A worm drive unit of about 3 kg swings on this pin and is lifted off by hand before every bake. Heights count from the top of the shelf that holds the pin, which is 13 mm thick with a 22 mm H7 bore. The unit has two bronze bushes, one of 16 mm bore from 2 to 16.5 mm and one of 15 mm bore from 39 to 53.5 mm, each with a 0.5 mm shim ring on its outer end. At 28 mm the worm's shaft, 9 mm thick there, crosses 12.5 mm from the pin's axis. A jam bends the pin with up to 45 N m just below the lower bush and lifts the unit with 0.3 kN. Play here adds to the drive's backlash. We build 40 a year, with one pin each.

Lifting the unit on and off should be easy, yet the pin may have hardly any play. It is therefore stepped, 15.98 mm below and 14.98 mm above. Both bushes reach their seats together, about 17.5 mm before the unit is down, and neither has to slide along the whole pin.

The step also makes room for the worm's shaft. The upper part passes it with 0.5 mm; at 15.98 mm only 0.01 would remain.

The foot, 22.05 mm, is pressed into the shelf until a collar of 24 mm stops it. The collar carries the unit through the lower shim. A groove at 54 mm takes a circlip, which holds the unit down in a jam.

At the collar, where an undercut leaves 15.58 mm, bending gives 45,000 N mm / (π/32 x 15.58³ mm³) = 121 MPa, far below the 725 that aged 17-4PH takes. The pin is turned from bar, and its journals and press seat are ground in one setting between centres, so they are in line.

The undercut, 1 mm wide and 0.2 mm deep, lets the wheel run out at the foot of the lower journal. No wheel can grind out a sharp corner, and the radius left there would hold up the lower shim, which has only about 0.06 mm of room round the journal. Under the collar, the 0.4 mm chamfer of the shelf's bore makes room.

The part in CadQuery (millimetres):

```python
"""Pivot pin. Pressed into the bracket down to its collar, on which the block turns; a DIN 471 circlip keeps the block on it.
The pin's foot is on z = 0, so the top of the shelf, from which the brief's heights count, is at z = 13. The levels (_Z) below count from 1 mm under the foot."""

from math import radians, tan
import cadquery as cq

EDGE = 0.4
CLIP_GROOVE_D = {12: 11.5, 15: 14.3}
CLIP_GROOVE_W = 1.1
SHIM_RING_T = 0.5
LEAD_IN = 1.2
LEAD_ANGLE = 20
LEAD_STEP = LEAD_IN * tan(radians(LEAD_ANGLE))
WORM_Z = 42
BLOCK_UP = 23
BLOCK_DOWN = 27
PIVOT_D = 15
BUSH_FLANGE_T = 2.5
BUSH_SINK = 3.5
THRUST_BORE = 16
JOURNAL_TOP_Z = 33.5
PIN_SEAT_D, PIN_PRESS, PIN_COLLAR_D, PIN_COLLAR_T, PIVOT_PLAY = 22, 0.05, 24, 1.5, 0.02
PIN_END = 1.5
PIN_UNDERCUT_W, PIN_UNDERCUT_DEPTH = 1, 0.2  # the grinding wheel runs out here, so that no radius holds up the lower shim
BLOCK_Z, BLOCK_TOP_Z = WORM_Z - BLOCK_DOWN, WORM_Z + BLOCK_UP
CLIP_Z = BLOCK_TOP_Z + BUSH_FLANGE_T + SHIM_RING_T
PIN_COLLAR_Z = BLOCK_Z + BUSH_SINK - BUSH_FLANGE_T - SHIM_RING_T
BRACKET_Z = 1
SHELF_Z = PIN_COLLAR_Z - PIN_COLLAR_T


def section_z(points, datum=0):
    """Half section (radius, level) of a ring whose origin lies at the level datum."""
    return cq.Workplane("XZ").polyline([(r, z - datum) for r, z in points]).close()


def pin_journals():
    """Section of the pivot pin from its collar up to the circlip's groove."""
    lower, upper = (THRUST_BORE - PIVOT_PLAY) / 2, (PIVOT_D - PIVOT_PLAY) / 2
    neck, neck_top = lower - PIN_UNDERCUT_DEPTH, PIN_COLLAR_Z + PIN_UNDERCUT_W
    return [(neck, PIN_COLLAR_Z), (neck, neck_top), (lower, neck_top), (lower, JOURNAL_TOP_Z), (upper, JOURNAL_TOP_Z + 2 * LEAD_IN), (upper, CLIP_Z)]


tight, upper, groove, top = (PIN_SEAT_D + PIN_PRESS) / 2, (PIVOT_D - PIVOT_PLAY) / 2, CLIP_GROOVE_D[PIVOT_D] / 2, CLIP_Z + CLIP_GROOVE_W + PIN_END
pin = section_z([
    (0, BRACKET_Z), (tight - LEAD_STEP, BRACKET_Z), (tight, BRACKET_Z + LEAD_IN), (tight, SHELF_Z),
    (PIN_COLLAR_D / 2, SHELF_Z), (PIN_COLLAR_D / 2, PIN_COLLAR_Z), *pin_journals(),
    (groove, CLIP_Z), (groove, CLIP_Z + CLIP_GROOVE_W), (upper, CLIP_Z + CLIP_GROOVE_W),
    (upper, top - EDGE), (upper - EDGE, top), (0, top)], BRACKET_Z).revolve(360, (0, 0, 0), (0, 1, 0))

result = pin
```
